When the solenoid is taken out of a punching head, a 3 N spring would throw out the punch below it, whose round head is 8 mm across, with a 0.8 mm chamfer round its top; this part holds it back, with 0.3 mm to spare in normal use. It slides in from the rear into two grooves 28.4 mm apart at their bottoms and 1.2 mm high, which run 31 mm back from the box's inner front face; a cover later shuts the box's open rear, which is 44 mm wide and 36 mm behind that face, and has a vent 28 mm wide and 3 mm high, whose top edge lies 0.8 mm above the grooves' floor. The punch's axis lies 16.8 mm behind the front face, and the solenoid's 4 mm push rod comes in from the rear above the punch and must then work freely through this part; 40 a year.

The grooves ask for a thin, flat slide. I take 1 mm 304 stainless, laser-cut and tumbled so that it enters easily. A printed plate in a 1.2 mm groove would be flimsy.

It is 28 mm wide in the grooves, with 0.2 mm of play at each side, and 35.7 mm long, with 0.3 mm of play at its front edge. The whole 36 mm from front face to cover would leave no play: a plate 0.1 mm too long would hold the cover open. The cover's vent also lies right behind it, so that only the top 0.2 mm of a 28 mm rear edge and its corners would meet the cover. Its last 4 mm at the rear are therefore 34 mm wide, and 3 mm at each side meet the cover beside the vent. The grooves end 5 mm ahead of the cover, so this wider end keeps 1 mm behind them, and 0.7 mm with the plate pushed right in.

A 5 mm slot runs in from the rear edge and ends in a half circle round the punch's axis. The 4 mm rod enters it sideways along with the solenoid and keeps 0.5 mm all round when it works. The punch's 8 mm head can't pass: 1.5 mm of it lies under the plate on each side, and 0.7 mm of that, inside the chamfer, bears on it. The load is only the 3 N of the spring, so stiffness is no concern.

CAD program (build123d, mm):

```python
"""Keeper. Lies flat in the box's two grooves; the push rod enters its slot from the rear. y = 0 is the box's outer front, 6 mm ahead of its inner front face."""

from build123d import *

BOX_D = 42
BOX_FRONT = 6
KEEPER_W = 28
KEEPER_T = 1
KEEPER_SLOT = 5
KEEPER_PLAY = 0.3  # at the front edge, so that the cover always shuts
KEEPER_TAIL = (34, 4)  # width and length of the rear end, which meets the cover beside its vent
SOLENOID_AXIS = 16.8
STYLUS_Y = BOX_FRONT + SOLENOID_AXIS
CUT = Mode.SUBTRACT

with BuildPart() as keeper:
    with BuildSketch():
        with Locations((0, BOX_D)):
            Rectangle(KEEPER_W, BOX_D - BOX_FRONT - KEEPER_PLAY, align=(Align.CENTER, Align.MAX))
            Rectangle(*KEEPER_TAIL, align=(Align.CENTER, Align.MAX))
            SlotCenterToCenter(2 * (BOX_D - STYLUS_Y), KEEPER_SLOT, rotation=90, mode=CUT)
    extrude(amount=KEEPER_T)

result = keeper.part
```
